In a hand-worked cabinet switch, two springs throw a lever that turns the contacts. We need the half housing on the pole side. Datum, in mm: hub axis x 0, z 0; mounting face y 0.
- The other half meets it at x 4.5; 2.9 screws at y 32 and 93, z ±38. The next pole's face is at x -23.5.
- Two H-section keys from the rear and two like feet of a bay wall from the front, 10 × 5, tie it to that pole at x -22, z ±41. Their barbs snap into its side at y 26 to 28, z ±41, and y 48 to 50, z ±27. A hood hooks in behind the front wall at z ±43.
- Lever: journal 12.1 at y 4.5 to 6.5. Its double crank, 7.2 wide, y 47 to 55.5, swings 65° either side of a line 7° off vertical.
- Hub: journals 22 at y 76 to 79 and 12.7 at y 107 to 109. Wings 34 × 6, y 72 to 76, swing 67.5° either side of vertical under 9.1 Nm.
- Two spring seats, 15.4 across, on 3.9 trunnions at y 56.7, z ±41; 270 N each.
- Pinion journal 22.5 at y 32, through the side.
- Gear saddle 12 × 50, resting at x -7.3.
- 35 mm hat rail; a 16 wide latch at x 4.5 slides 3.5.
- 30,000 a year, assembled by hand.

The gears, lever, hub and latch are laid into this half by hand before it is closed. It is injection moulded in PA6-GF30 V0; no arc burns here, so a thermoset is not needed.

The seam lies 4.5 mm beyond the shafts, but steps back to their centres at each bearing. Lever, hub and spring seats therefore drop in from the side.

Webs 2.8 mm thick stand on both sides of each spring seat, so each carries half of the 270 N, or 135 N. Another web and the front wall carry the hub.

One wedge stops a crank of the lever and another a wing of the hub. The other half stops the opposite arm, so the stops take a pure couple and spare the bearings. At the hub that is 9.1 Nm / (2 × 14.7 mm), about 310 N on each wing.

Two cradles hold the gear saddle's ends. A blister with a 2 mm wall gives the springs and wings room; a recess for the lower spring thins the wall to 1.3 mm there. The rail recess is 35.2 mm, with a hook reaching 1.6 mm behind the upper lip.

CAD program (CadQuery, mm):

```python
"""Mechanism shell."""

from math import cos, radians, sin, tan
import cadquery as cq

GAP = 3
HALF, DEPTH, WALL, DRAFT = 47.5, 60, 2, 0.6
AXIS_Y = 32
RAIL, FLOOR, HOOK_Y, HOOK_Z, LEDGE_Y, GROOVE = 35.2, 4.5, 3.2, 16, 3.1, 6.5  # DIN foot for the hat rail IEC 60715 TH 35
KEY_Z, KEY_L, KEY_H, KEY_WEB, KEY_HEAD, KEY_DEEP = 41, 10, 5, 1.8, 2, 16
KEY_BARB, WALL_BARB, BARB_Z, BARB_W = 26, 50, 27, 6  # barbs of the keys and bay walls
MECH_SEAM = 4.5
NOSE = 109
MECH_STEPS = [(DEPTH, -20.5), (83, -16.5), (NOSE, -9.5)]
MECH_SCREWS = [(y, z) for y in (32, 93) for z in (38, -38)]
TURN = 90
TEST = 45
SWING, DEAD = 130, 72  # dead centre comes with the handle 73 degrees from OFF on closing, and 26 on opening
GEAR_BACK = 15
CRANK_W = 7.2
ANCHOR = 41
CRANK_Y = AXIS_Y + GEAR_BACK
TOGGLE_Y = 56.7
SEAT_D = 15.4
WEB_T = 2.8
CUP_D = 22
CUP_Y = 72
WING_W = 6
WING_T = 4
PINION_D = 22.5
SADDLE_W, SADDLE_L, SADDLE_X = 12, 50, 7.3
REST_R = 11
SHAFT_D = 12.6
LATCH_W, TAB_W, LATCH_TRAVEL, LATCH_SPRING_Y, SHELF_Z, HEEL_Z = 16, 8.5, 3.5, 14.2, -24.6, -31
PAD_FLOOR = FLOOR + 0.9
FOOT_Y = FLOOR - 5.5
BACK = [(0, -HALF), (0, -37), (GROOVE, -35), (GROOVE, -23), (LEDGE_Y, -22.5), (LEDGE_Y, -RAIL / 2), (FLOOR, -RAIL / 2), (FLOOR, RAIL / 2), (HOOK_Y, RAIL / 2),
        (HOOK_Y, HOOK_Z + 0.5), (HOOK_Y - 0.5, HOOK_Z), (0.8, HOOK_Z), (0.8, 21), (GROOVE, 22, 4), (GROOVE, 35), (0, 35), (0, HALF)]
ROOM = [(WALL, WALL - HALF), (WALL, -38.5), (GROOVE + WALL, -36.5), (GROOVE + WALL, -21.5), (GROOVE, -19.5), (GROOVE, 19.5), (GROOVE + WALL, 21.5),
        (GROOVE + WALL, 37), (WALL, 37), (WALL, HALF - WALL)]
BOTH = (1, -1)


def polar(r, angle):
    return r * cos(radians(angle)), r * sin(radians(angle))


def at_x(x):
    return cq.Workplane("YZ", origin=(x, 0, 0))


def at_y(y):
    """A sketch plane in x and z; its normal points to the rear."""
    return cq.Workplane("XZ", origin=(0, y, 0))


def pull(points, depth):
    """Pulls a clockwise polygon from the seam, narrowing by the mould's draft; a third number rounds that hollow corner."""
    corners = [cq.Vector(*p[:2]) for p in points]
    up = cq.Vector(0, 0, 1)
    sections = []
    for x, inset in ((0, 0), (depth, abs(depth) * tan(radians(DRAFT)))):
        places = []
        for k, corner in enumerate(corners):
            m = (corner - corners[k - 1]).normalized().cross(up)
            n = (corners[(k + 1) % len(corners)] - corner).normalized().cross(up)
            moved = corner + (m + n) * (inset / (1 + m.dot(n)))
            places.append(cq.Vector(MECH_SEAM + x, moved.x, moved.y))
        wire = cq.Wire.makePolygon(places, close=True)
        for place, (_, _, *radius) in zip(places, points):
            if radius:
                vertex = min(wire.Vertices(), key=lambda v: (v.Center() - place).Length)
                wire = wire.fillet2D(radius[0] + inset, [vertex])
        sections.append(wire)
    return cq.Workplane(obj=cq.Solid.makeLoft(sections, True))


def block(x, y0, y1, z0, z1, depth):
    """A drafted rib, tongue or pocket."""
    return at_x(x).moveTo((y0 + y1) / 2, (z0 + z1) / 2).rect(abs(y1 - y0), abs(z1 - z0)).extrude(depth, taper=DRAFT)


def peg(x, y, z, d, depth):
    """A drafted boss, peg or cored hole."""
    return at_x(x).moveTo(y, z).circle(d / 2).extrude(depth, taper=DRAFT)


def key_slots(x, y, depth):
    """The H section that ties two modules together, tapered as a wedge."""
    arm = (KEY_L - KEY_HEAD) / 2
    webs = at_y(y).pushPoints([(x, s * KEY_Z) for s in BOTH]).rect(2 * arm, KEY_WEB).extrude(depth, taper=DRAFT)
    heads = at_y(y).pushPoints([(x + t * arm, s * KEY_Z) for s in BOTH for t in BOTH]).rect(KEY_HEAD, KEY_H).extrude(depth, taper=DRAFT)
    return webs.union(heads)


REAR_WEB, FRONT_WEB, HUB_WEB = TOGGLE_Y - SEAT_D / 2 - 0.3 - WEB_T, TOGGLE_Y + SEAT_D / 2 + 0.3, CUP_Y + WING_T + 0.25
BLISTER_Z = 26


def arm_stop(floor, tip, y0, y1, angle, swing, width):
    """A wedge on a side wall; a double arm of that width lands on one flank at each end of its swing."""
    half = 90 - swing / 2
    wedge = (
        at_y(y1 + 1)
        .center(*polar(width / 2 / sin(radians(half)), angle))
        .polyline([(0, 0), polar(30, angle - half), polar(30, angle + half)])
        .close()
        .extrude(y1 - y0 + 2)
    )
    return wedge.intersect(block(floor, y0, y1, -20, 20, tip - floor))


face = MECH_STEPS[0][1]
floor, seam, inner = face + 1, MECH_SEAM, HALF - WALL / 2

# Stepped body
body = pull([*BACK, (DEPTH, HALF), (DEPTH, -HALF)], face - seam)
for front, end in MECH_STEPS[1:]:
    body = body.union(block(seam, AXIS_Y, front, -HALF, HALF, end - seam))
for y0, y1, z, width in ((KEY_BARB - 0.2, KEY_BARB + 2.5, KEY_Z, KEY_H), (WALL_BARB - 2.5, WALL_BARB + 0.2, BARB_Z, BARB_W)):
    for s in BOTH:
        body = body.cut(block(face, y0, y1, s * z - width / 2 - 0.3, s * z + width / 2 + 0.3, 0.7))
body = body.cut(block(face, FLOOR - 1, FLOOR + 0.5, 12.5, HOOK_Z - 0.2, 4))  # shallow step at the pole-side end of the rail's floor
# blister over the springs and the hub's wings
body = body.union(block(face + 4.5, DEPTH - 1, HUB_WEB + WEB_T, -BLISTER_Z - WALL, BLISTER_Z + WALL, -4.5))

# Webs carry the spring seats and the hub, and keep the springs and their guides on the crank pins
webs = block(floor, HUB_WEB, HUB_WEB + WEB_T, -inner, inner, seam - floor)
for y in (REAR_WEB, FRONT_WEB):
    for s in BOTH:
        webs = webs.union(block(floor, y, y + WEB_T, s * 18.5, s * inner, seam - floor))
# Each half stops one crank of the lever and one wing of the hub, so that no bearing is loaded
webs = webs.union(arm_stop(floor, -(REST_R + 0.4), CRANK_Y + 3.5, CRANK_Y + 8, 180 + SWING / 2 - DEAD, SWING, CRANK_W - 0.1))
webs = webs.union(arm_stop(floor, -13, CUP_Y - 0.8, CUP_Y + 3.2, 180, TURN + TEST, WING_W))
webs = webs.intersect(body)

# Hollow, with corners that hold the T-slots
deep = face + WALL - seam
room = pull([*ROOM, (DEPTH - WALL, HALF - WALL), (DEPTH - WALL, WALL - HALF)], deep).intersect(
    block(seam, 0, DEPTH, -36.99, 36.99, deep)
    .union(block(seam, KEY_DEEP + 2, DEPTH - KEY_DEEP - 2, -HALF, HALF, deep))
    .union(block(seam, 0, DEPTH, -HALF, HALF, face + 5.2 - seam))
)
part = body.cut(room)
for front, end in MECH_STEPS[1:]:
    part = part.cut(block(seam, AXIS_Y, front - WALL, WALL - HALF, HALF - WALL, end + WALL - seam))

# Screw bosses
for y, z in MECH_SCREWS:
    wall = next(end for front, end in MECH_STEPS if y < front)
    part = part.union(peg(wall + 1, y, z, 7, seam - wall - 1))
    part = part.cut(peg(seam, y, z, 2.65, wall + 1.8 - seam))

part = part.cut(block(floor + 5.2, DEPTH - 4, HUB_WEB + 0.5, -BLISTER_Z, BLISTER_Z, -4.2))
part = part.cut(block(floor + 1.2, TOGGLE_Y - 5, TOGGLE_Y + 5, -15, -1, -0.9))  # room for the lower main spring at OFF
for s in BOTH:  # cradles for the gear saddle
    part = part.union(block(floor, AXIS_Y - SADDLE_W / 2 - 2.5, AXIS_Y + SADDLE_W / 2 + 2.5, s * (SADDLE_L / 2 - 3), s * SADDLE_L / 2, 3 - SADDLE_X - floor))
part = part.cut(block(3 - SADDLE_X, AXIS_Y - SADDLE_W / 2 - 0.15, AXIS_Y + SADDLE_W / 2 + 0.15, -SADDLE_L / 2 - 1, SADDLE_L / 2 + 1, -3))
part = part.union(webs)
part = part.cut(key_slots(face - GAP / 2, DEPTH, KEY_DEEP + 0.5))
part = part.cut(key_slots(face - GAP / 2, FOOT_Y, -KEY_DEEP - 1.5))

# The seam steps to the middle of each bearing
bearings = [(FLOOR, WALL, 0, 12.3), (NOSE - WALL, WALL, 0, SHAFT_D + 0.7), (HUB_WEB + 0.25, WEB_T - 0.5, 0, CUP_D + 0.2)]
bearings += [(y + 0.25, WEB_T - 0.5, s * ANCHOR, 4.2) for y in (REAR_WEB, FRONT_WEB) for s in BOTH]
for y, thick, z, d in bearings:
    half = d / 2 + 2.2
    part = part.cut(block(seam, y - 0.4, y + thick + 0.4, z - half, z + half, -MECH_SEAM))
    part = part.cut(at_y(y + thick / 2).moveTo(0, z).circle(d / 2).extrude(thick / 2 + 0.4, both=True))
part = part.cut(peg(face, AXIS_Y, 0, PINION_D + 0.3, WALL + 0.1))

# Ways for the rail latch, its spring and the rail pad
way = [(-1, -17), (HOOK_Y + 0.15, -17), (HOOK_Y + 0.15, -18.9), (5.2, -18.9), (GROOVE - 0.1, -20.5), (GROOVE + 0.1, -42.5), (-1, -42.5)]
part = part.cut(pull(way, -(LATCH_W / 2 + 0.2)))
part = part.cut(block(seam, -1, GROOVE + 0.5, -HALF - 1, -41, -(TAB_W / 2 + 0.2)))
part = part.cut(block(seam, GROOVE - 1, GROOVE + WALL + 1, HEEL_Z - LATCH_TRAVEL - 0.05, SHELF_Z + 2.05, -4.2))
part = part.cut(block(seam, FLOOR - 1, PAD_FLOOR, 9.9, 15.5, -(LATCH_W / 2 + 0.1)))
part = part.cut(cq.Workplane("XY", origin=(MECH_SEAM, LATCH_SPRING_Y, WALL - HALF)).circle(2.5).extrude(0.8, both=True))
for y0, y1, half in ((6.5, 9.5, 6), (36.5, 43, 2.8)):  # windows in the underside
    part = part.cut(block(seam, y0, y1, -HALF - 1, 3 - HALF, -half))
for s in BOTH:
    part = part.cut(block(seam, NOSE - WALL - 1, NOSE + 1, s * 40.4, s * 43, -8.8))  # for the hood's hooks
    for y in (51, 58):
        part = part.cut(block(seam, y, y + 2, s * (HALF - 3), s * (HALF + 1), -3))

result = part
```
